This arm carries the rear left motor of a small folding quadcopter and swings 118° to lie along the body. Datum: fold axis is z, underside of the hinge end is z = 0, the beam runs toward −x.
- Hinge: plastic post 4.4 to 4.5 mm across, between thrust faces at z −0.1 and 6.1.
- Motor axis at (−82.6, −7.9), mounting face at z 3.0. Base 15 mm across, two M1.6 screws 9 mm apart across the beam; the 17.8 mm bell starts 2.9 mm above the face.
- Fold stops: seen from the arm, the line at 218° from +x has the open stop 4.5 mm to one side at one end of the swing, and the folded stop 4.5 mm to the other side at the other end, both 6.5 mm out.
- A sprung bump, 1 mm wide with 55° flanks, on a leaf 5 mm from the axis, must hold the arm. Seen from the arm, it stands at −31° from +x when open and at 87° when folded.
- Folded, the body's side lies 2.5 mm inboard of the axis.
- Three 0.9 mm wires pass from motor to body; a cover closes the underside with 1.7 mm thread-forming screws.
- Thrust 0.75 N, motor torque 14 mN m.
- 100,000 a year.

The arm has to be light, hold a motor and hide three wires, so I mould it in ABS as a channel open below, with 1.1 mm walls that thicken to 2.4 mm at the neck. One core forms the channel and the hollow under the motor.

The beam is 10.2 mm wide and 11.4 mm deep. A straight arm would fold its 19.5 mm motor cup into the body, so the neck leaves the hinge at 38° and bends back, which sets the beam 7.9 mm outboard. Thrust stresses the shallow start of the beam by only 0.75 × 68 / 18 ≈ 3 MPa.

The hinge ring is 9 mm across and 6 mm thick. Its bore tapers from 4.67 to 4.55 mm, following the post with 0.15 mm of play. Two notches, 0.4 mm deep, take the bump. Each lies 0.6° past its stop, so the bump keeps pressing the arm against it.

The wires leave through a groove round the upper half of the ring. That cuts into the neck on one side, so a gusset fills the channel's end on the other.

The part in CadQuery (millimetres):

```python
"""Rear left arm."""

import math
import cadquery as cq

WALL = 1.2  # the motor's seat
THIN = 1.1  # arms, deck and small housings
DRAFT = 1.0  # degrees, on ribs and bosses
SCREW_HEAD_H = 1.4
PILOT = 1.35
CLEAR = 1.9
BOSS = 3.6

# The right arm. In its own frame the pivot is the origin, the root lies on z = 0 and the beam runs along x.
HEADING = -31  # of the beam, open
FOLD = 118  # turn from open to folded
REACH = 82.6  # pivot to motor, along the beam
OFFSET = -7.9  # pivot to motor, across: the dog-leg
NECK = -38  # angle of the dog-leg
WIDTH = 10.2
TOP = 7.4
DROP = 4  # how far the beam hangs below the root
STEP = (16.5, 23)  # where it deepens

ROOT_R, ROOT_H, NECK_HALF, KNEE_R = 4.5, 6, 4.4, 7
ARM_DRAFT, ARM_BEVEL, CREASE_SWEEP = 1.5, 1.2, (8, 10, 7)  # the creases across the beam's top end so much further out on its side toward the waist
CUP_R, CUP_H, CUP_DEPTH = 9.75, 9.6, 2.6
COVER_T = 1.0
CHANNEL_START, NECK_WALL = 3.6, 1.3  # the neck's walls are so much thicker
GROOVE_R, GROOVE_Z, GROOVE_END = 3.4, 3.1, 250  # the wires' groove round the root: floor, and how far it runs from the neck
GROOVE_MOUTH = [(0, 0), (3.2, -0.6), (5.4, -1), (5.4, 1.7), (3.5, 3.1), (3.5, 7)]  # along and across the neck
NECK_GUSSET = [(3, -0.4), (5.8, -0.9), (8.6, -2.5), (3, -2.5)]
PIVOT_D = 4.4
PIVOT_PLAY = 0.15
PIVOT_DRAFT = 0.55
NOTCH_W = 1.0
NOTCH_DEPTH = 0.4
NOTCH_RAMP = 55
NOTCH_LEAD = 0.6
LEAF_DRAFT = 0.55
MOTOR_HOLES = 9
MOTOR_THREAD = 1.6

COVER_SEAT = SCREW_HEAD_H - 0.2  # how deep the cover's screws lie
CENTRE = (REACH, OFFSET)  # of the motor
BOTTOM = -DROP
SEAT = CUP_H - CUP_DEPTH - DROP
COVER_SCREWS = [(x, OFFSET) for x in (STEP[1] + 4, REACH - CUP_R - 6)]


def polar(r, degrees, about=(0, 0)):
    return (about[0] + r * math.cos(math.radians(degrees)), about[1] + r * math.sin(math.radians(degrees)))


def lean(height, degrees=DRAFT):
    return abs(height) * math.tan(math.radians(degrees))


def cone(at, z0, z1, d0, d1):
    """An upright cone, d0 across at z0 and d1 across at z1."""
    return cq.Solid.makeCone(d0 / 2, d1 / 2, z1 - z0, cq.Vector(*at, z0), cq.Vector(0, 0, 1))


def flared(plan, z0, z1, taper):
    """A convex plan (x, y) at z0, widening by the taper on its way up to z1."""
    points = [cq.Vector(*p) for p in plan]
    wide = []
    for k, p in enumerate(points):
        u = (points[k - 1] - p).normalized()
        v = (points[(k + 1) % len(points)] - p).normalized()
        wide.append(p - (u + v) * (lean(z1 - z0, taper) / u.cross(v).Length))
    return (
        cq.Workplane("XY", origin=(0, 0, z1))
        .polyline([(p.x, p.y) for p in wide])
        .close()
        .extrude(z0 - z1, taper=taper)
    )


def arm_stations(start, slim=0.0):
    """Along the arm's middle: place, heading, half width, bottom, top, bevel, and the sweep of the crease there."""
    # the dog-leg: the length of its straight neck, and the centre of its bend
    a = math.radians(abs(NECK))
    length = (abs(OFFSET) - KNEE_R * (1 - math.cos(a))) / math.sin(a)
    centre = polar(KNEE_R, NECK + 90, polar(length, NECK))

    half, rim = WIDTH / 2, CUP_H - DROP
    out = [(polar(start, NECK), NECK, NECK_HALF - slim, 0, ROOT_H, 0.5, 0)]
    for k in range(5):
        heading = NECK * (1 - k / 4)
        out.append((polar(KNEE_R, heading - 90, centre), heading, NECK_HALF - slim + (half - NECK_HALF + slim) * k / 5, 0, ROOT_H, 0.5, 0))
    beam = [
        (centre[0] + 2.5, 0, ROOT_H, 0.6),
        (STEP[0], 0, (ROOT_H + 2 * TOP) / 3, 0.9),
        (STEP[1], -DROP, TOP, ARM_BEVEL),
        (REACH - CUP_R - 1.6, -DROP, TOP, ARM_BEVEL),
        (REACH - CUP_R + 0.3, -DROP, rim - 0.3, 0.6),
        (REACH - 6.4, -DROP, rim - 0.3, 0.6),
    ]
    return out + [((x, OFFSET), 0, half, *rest, sweep) for (x, *rest), sweep in zip(beam, (*CREASE_SWEEP, 0, 0, 0))]


def arm_section(depth, half, bottom, top, bevel, below=0.0):
    """Half a section (across, z), so deep under the arm's skin."""
    side = lambda z: half - depth - lean(z - bottom, ARM_DRAFT)
    cut = max(bevel - 0.6 * depth, 0.2)
    low, edge = bottom - below, top - depth - cut
    return [(side(low), low), (side(edge), edge), (side(edge) - cut, top - depth)]


def arm_loft(stations, depth=0.0, below=0.0, rake=0.0):
    """The first section leans outward by the rake. A section's top edge is swept outward on one side."""
    wires = []
    for at, heading, half, bottom, top, bevel, sweep in stations:
        section = arm_section(depth, half, bottom, top, bevel, below)
        slope = 0 if wires else lean(1, rake)
        points = []
        for v, z in section + [(-v, z) for v, z in section[::-1]]:
            ahead = slope * z
            if z > ROOT_H / 2:
                ahead += (abs(sweep) + sweep * v / half) / 2
            points.append(cq.Vector(*polar(v, heading + 90, polar(ahead, heading, at)), z))
        wires.append(cq.Wire.makePolygon(points, close=True))
    return cq.Solid.makeLoft(wires, True)


def arm_room():
    """The wire channel and the hollow under the motor."""
    stations = arm_stations(CHANNEL_START, NECK_WALL)
    ceiling = SEAT - WALL
    (at, *full), (_, *low), last = stations[-3:]
    stations[-3:] = [
        ((at[0] - THIN, at[1]), *full),
        ((at[0] + 1.9 - THIN, at[1]), *low[:3], ceiling + THIN - 0.1, 0.6, 0),
        (*last[:4], ceiling + THIN - 0.1, 0.6, 0),
    ]
    cup = cone(CENTRE, BOTTOM - 1, ceiling, 2 * (CUP_R - THIN + lean(1, ARM_DRAFT)), 2 * (CUP_R - THIN - lean(ceiling + DROP, ARM_DRAFT)))
    return cq.Workplane(obj=arm_loft(stations, THIN, 0.8, DRAFT)).union(cup)


def round_root(r, degrees):
    """A point so far round the root from the neck, on the side that lies in the body when the arm is open."""
    return polar(r, NECK - degrees)


def by_neck(along_neck, across_neck):
    """A point so far along the neck, and so far toward that same side."""
    return round_root(math.hypot(along_neck, across_neck), math.degrees(math.atan2(across_neck, along_neck)))


def wire_groove():
    """Leads the wires from the channel round the bore; they wind onto it as the arm folds."""
    plan = [by_neck(*at) for at in GROOVE_MOUTH]
    plan += [round_root(7, a) for a in (100, 150, 200, GROOVE_END)]
    return (
        cq.Workplane("XY", origin=(0, 0, GROOVE_Z))
        .polyline(plan)
        .close()
        .extrude(ROOT_H + 1 - GROOVE_Z)
        .cut(cq.Workplane("XY").circle(GROOVE_R).extrude(ROOT_H + 2))
    )


def detent_tooth(tip, base, way):
    """The plan of the notch between two radii."""
    half = lambda r: NOTCH_W / 2 + (r - tip) / math.tan(math.radians(NOTCH_RAMP))
    return [polar(s * half(r), way + 90, polar(r, way)) for r, s in ((tip, -1), (base, -1), (base, 1), (tip, 1))]


arm = (
    cq.Workplane(obj=cone((0, 0), 0, ROOT_H, 2 * ROOT_R, 2 * (ROOT_R - lean(ROOT_H, 0.6))))
    .union(arm_loft(arm_stations(0)))
    .union(cone(CENTRE, BOTTOM, BOTTOM + CUP_H, 2 * CUP_R, 2 * (CUP_R - lean(CUP_H, ARM_DRAFT))))
    .cut(arm_room())
    .cut(cq.Workplane("XY", origin=(*CENTRE, SEAT)).circle(CUP_R - 1.45).extrude(CUP_DEPTH + 0.2))
)

# a gusset in the channel's end, opposite the wires' groove, and bosses for the cover
arm = arm.union(flared([by_neck(*at) for at in NECK_GUSSET], COVER_T + 0.1, ROOT_H - 0.5, 0.6))
mouth = BOTTOM + COVER_SEAT + COVER_T
boss_root, floor = TOP - 0.6, TOP - THIN - 0.3
for at in COVER_SCREWS:
    arm = arm.union(cone(at, mouth, boss_root, BOSS - 0.2, BOSS - 0.2 + 2 * lean(boss_root - mouth, 0.6)))

# the cored holes for thread-forming screws, with their lead-ins
for at in COVER_SCREWS:
    arm = arm.cut(cone(at, mouth, floor, PILOT - 0.05 + 2 * lean(floor - mouth, 0.6), PILOT - 0.05))
    arm = arm.cut(cone(at, mouth - 0.1, mouth + 0.3, CLEAR, PILOT - 0.1))

# pivot bore with its lead-ins, the wires' groove and the two detent notches
bore = PIVOT_D + PIVOT_PLAY
arm = (
    arm.cut(cone((0, 0), -0.1, ROOT_H + 0.1, bore + 2 * lean(ROOT_H + 0.2, PIVOT_DRAFT), bore))
    .cut(cone((0, 0), -0.1, 0.4, bore + 0.8, bore - 0.1))
    .cut(cone((0, 0), ROOT_H - 0.25, ROOT_H + 0.1, bore - 0.1, bore + 0.5))
    .cut(wire_groove())
)
for turned in (-NOTCH_LEAD, FOLD + NOTCH_LEAD):
    tooth = detent_tooth(ROOT_R - NOTCH_DEPTH, ROOT_R + 0.2, 180 - HEADING - turned)
    arm = arm.cut(flared(tooth, -0.1, ROOT_H + 0.1, LEAF_DRAFT))

# the 1503 motor's face: two M1.6 screws 9 apart, room for its shaft end and a slot for its leads
face = cq.Workplane("XY", origin=(*CENTRE, SEAT - 2))
screws = face.pushPoints([(0, MOTOR_HOLES / 2), (0, -MOTOR_HOLES / 2)]).circle((MOTOR_THREAD + 0.2) / 2).extrude(3)
shaft = cq.Workplane("XY", origin=(*CENTRE, SEAT - 2)).circle(4.2 / 2).extrude(3)
leads = (
    cq.Workplane("XY", origin=(CENTRE[0] - 6.4, CENTRE[1], SEAT - 2))
    .rect(2.6, 4.2)
    .extrude(3)
    .edges("|Z")
    .fillet(0.6)
)
arm = arm.cut(screws).cut(shaft).cut(leads)

result = arm.mirror("YZ")
```
